This part closes one long side of a toaster, and the same part should fit both sides; we need 200,000 a year. Measure from the centre of the footprint at worktop level: x to the rear, y across, z up. It tucks inside a metal band whose edge is at y = 67 and whose inner faces are at x = ±125.5 and z = 188.5, with 29.5 mm corners. At that edge, tabs 8 mm wide and 0.46 thick point inwards by 4.5 mm: three from the top at x = -70, 0 and 70, and one from each end at z = 32. The top three can be folded later. Panel and band are joined before they go on the base, whose deck is at z = 20, edge at y = 75 and locating ribs out to y = 74.2. A heat shield at about 220 °C stands at y = 56, up to z = 185. An 8 mm square earth tab is welded inside the rear rim at y = 62.

The panel has to lock on five tabs without visible screws, and look good beside bright metal. I draw it 18 mm deep from 0.46 mm mild steel and paint it. The 7.5 mm edge radius is 16 times the thickness, which is easy on the draw.

The rim runs 0.2 mm inside the band and reaches in to y = 57. That hides the joint, gives the earth tab a flat seat and stays outside the shield.

Slots of 8.6 x 1 mm take the tabs. At each end the slot joins a notch that is open to the rim's edge and sits 5 mm higher. The panel goes in 5 mm low, passing under the 4.5 mm top tabs, and then lifts on to all five. Folding the top tabs keeps it there. The foot ends 0.1 mm above the deck, outside the ribs. Both ends are alike, so turning the panel round makes the other side.

The model, in FreeCAD:

```python
"""Side panel."""

import FreeCAD as App
import Part
from FreeCAD import Vector

LENGTH, WIDTH, HEIGHT = 252, 150, 189
END, SIDE = LENGTH / 2, WIDTH / 2
CORNER, EDGE = 30, 8  # radii of the top corners and of the panels' edge
BAND = SIDE - EDGE  # half width of the polished band
DECK = 20
T = 0.46
PLAY = 0.2
SKIRT = 57
TAB_X = (-70, 0, 70)
TAB_Z = 32
TAB_W = 8
PANEL_SLOT = (BAND - 0.3, TAB_W + 0.6, 1)
PANEL_LIFT = 5

X, Y, Z = Vector(1, 0, 0), Vector(0, 1, 0), Vector(0, 0, 1)


def edges_along(box, axis):
    """The edges of a box that are parallel to `axis`."""
    return [e for e in box.Edges if e.tangentAt(e.FirstParameter).cross(axis).Length < 1e-6]


def hood(inset, y0, y1, bottom=0):
    """The solid under the shell's outline, `inset` inside it."""
    top = HEIGHT - inset
    box = Part.makeBox(
        2 * (END - inset), y1 - y0, top - bottom, Vector(inset - END, y0, bottom)
    )
    corners = [e for e in edges_along(box, Y) if e.CenterOfMass.z > top - 0.01]
    return box.makeFillet(CORNER - inset, corners)


def panel_form(inset, y0=SKIRT, bottom=DECK + 0.1):
    """The solid inside the side panel's outer face, `inset` inside it."""
    y1 = SIDE - inset
    form = hood(T + PLAY + inset, y0, y1, bottom)
    rim = [
        e
        for e in form.Edges
        if all(v.Y > y1 - 0.01 for v in e.Vertexes) and e.CenterOfMass.z > bottom + 0.01
    ]
    return form.makeFillet(EDGE - 0.5 - inset, rim)


def slot(length, width, height, corner, axis):
    """A cutter for a slot through the sheet along `axis`, with rounded corners."""
    box = Part.makeBox(length, width, height, corner)
    return box.makeFillet(0.25, edges_along(box, axis))


panel = panel_form(0).cut(panel_form(T, SKIRT - 1, DECK - 1))

# slots for the band's tabs: the panel goes in low, and locks on all five as it is lifted
y, long, wide = PANEL_SLOT
top_slots = [
    slot(long, wide, 1.5, Vector(x - long / 2, y - wide / 2, HEIGHT - 1.5), Z)
    for x in TAB_X
]
side_slots = slot(LENGTH, wide, long, Vector(-END, y - wide / 2, TAB_Z - long / 2), X)
y0, y1 = SKIRT - 1, y + wide / 2
side_entries = slot(
    LENGTH, y1 - y0, long, Vector(-END, y0, TAB_Z + PANEL_LIFT - long / 2), X
)

result = panel.cut(top_slots).cut(side_slots.fuse(side_entries)).removeSplitter()
Part.show(result)
```
